- Two of these per truck carry the seat of a sensor pole at the top of a driverless truck's body: 600 a year.
- Datum: the front face of the body's rear wall (x = 0, forward positive); z from the floor.
- Pole seat: a horizontal plate 12.7 mm thick, top at z 731.3, from x 0 to 103. Its side edge meets this part's inner face.
- The deck's underside is at z 739.2.
- An upright electrical plate, 4.8 mm thick, has its back at x 109.2 and is held here by one M5 x 12 screw at z 710.
- Load: someone pushes the pole with 200 N at 1.5 m height, which makes 154 N m at the seat, shared by two.
- Nothing limits the room below, down to z 600.

This is a bracket standing out from the rear wall, loaded mostly by bending: 77 N m on each. A plate on edge is the stiffest simple answer, so I cut it from 9.5 mm S235 and weld it to the wall and the seat.

At the wall it is 99 mm deep, from z 640 to the deck's underside. The stress there is 77,000 / (9.5 x 99² / 6) = 5 MPa. Strength is no issue; the depth is there to keep the sensor on the tall pole steady. Towards the front the moment falls, and the lower edge slopes up to z 694.

The front edge ends at x 109.2, so that the electrical plate bears on it. The M5 thread is tapped into that edge, 14 mm deep. The 9.5 mm thickness leaves more than 2 mm of steel on each side of the thread. The screw uses about 7 mm of it.

The part in CadQuery (millimetres):

```python
"""Seat rib. Here the front face of the rear wall is at x = 22.76, not 0; z is from the floor."""

import cadquery as cq

T5 = 4.76
T10 = 9.53
REAR_X = 18
DECK_Z = 744
UNDER_DECK = DECK_Z - T5
RIB_Z = 640
RIB_SCREW_Z = 710
RIB_HOLE = 14
GEAR_X = 132


rib = (
    cq.Workplane("XZ")
    .polyline([
        (REAR_X + T5, RIB_Z),
        (REAR_X + 30, RIB_Z),
        (GEAR_X, RIB_SCREW_Z - 16),
        (GEAR_X, UNDER_DECK),
        (REAR_X + T5, UNDER_DECK),
    ])
    .close()
    .extrude(T10 / 2, both=True)
    .edges("|Y")
    .edges(cq.selectors.NearestToPointSelector((REAR_X + 30, 0, RIB_Z)))
    .fillet(10)
)
screw_hole = cq.Workplane("YZ", origin=(GEAR_X, 0, RIB_SCREW_Z)).circle(2.5).extrude(-RIB_HOLE)  # M5

result = rib.cut(screw_hole)
```
